Design the inner wall of the reagent cupboard in our tissue processor. It closes both sides and the back, separating the user's cans from nine bottles behind. Datum: x rearward and y left from the machine's centre, z up from the floor.

It stands on the plinth at z 66 and carries the deck at z 672. The outer skins' front returns have their back face at x -273 and reach inward to y ±333. Deck and returns are welded to the wall. Bottles start at x 66. The plinth has 2 mm upright lugs inside the cupboard, outer faces at y ±333, with 4.5 mm holes at x -255 and 40, z 104; M4 screws come from inside. A wax bath hangs against the back wall from y -96 to 270, with its flange out to 287. Bottle vapour must reach the cupboard, where a fan draws it off; bottle caps end at about z 590. Load from above: 1,400 N. Solvent vapour, occasional splashes. 400 a year.

One wall on three sides suggests one sheet with two bends: no corner seams to weld, and the returns stop the back from buckling. I use 2 mm DC01, laser-cut and folded, then powder-coated against splashes once it is welded to the deck and skins. The section is about 1,340 x 2 mm, so 1,400 N gives only 0.5 MPa; the thickness is there for stiffness and for the nuts.

The side faces stand at y ±333, flat against the plinth lugs, and their front edges butt against the skins' returns. The back occupies x 62 to 64, 2 mm clear of the bottles. Height is 606 mm, plinth to deck.

Two millimetres holds fewer than three M4 threads, so four 5.4 mm holes take clinch nuts on the outside. Five 40 mm vents sit at z 630, above the bottle caps. Four are at y -300 to -150 and one at y 300, because the wax bath covers most of the wall between.

The part in CadQuery (millimetres):

```python
"""Liner."""

import cadquery as cq


def grid(us, vs):
    return [(u, v) for u in us for v in vs]


THICK = 2
CLINCH_HOLE = {3: 4.2, 4: 5.4}
FRONT = -275
LINER = 333
BASE = 66
DECK = 672
BULKHEAD = 62
UPSTAND_HOLES = grid((-255, 40), [104])
BOTTLE_VENTS = grid((-300, -250, -200, -150, 300), [630])


def block(x, y, r):
    """A full-height block from the front edge back to x, y to each side, with its rear corners rounded."""
    return (
        cq.Workplane("XY", origin=(FRONT + THICK, 0, BASE))
        .box(x - FRONT - THICK, 2 * y, DECK - BASE, centered=(False, True, False))
        .edges("|Z and >X")
        .fillet(r)
    )


x, y = BULKHEAD + THICK, LINER + THICK
part = block(x, y, 2 * THICK).cut(block(BULKHEAD, LINER, THICK))

upstand_holes = (
    cq.Workplane("XZ")
    .pushPoints(UPSTAND_HOLES)
    .circle(CLINCH_HOLE[4] / 2)
    .extrude(y, both=True)
)
part = part.cut(upstand_holes)

# the fume fan draws the bottles' vapour through these to the filters
bottle_vents = (
    cq.Workplane("YZ", origin=(BULKHEAD, 0, 0))
    .pushPoints(BOTTLE_VENTS)
    .circle(40 / 2)
    .extrude(THICK)
)
part = part.cut(bottle_vents)

result = part
```
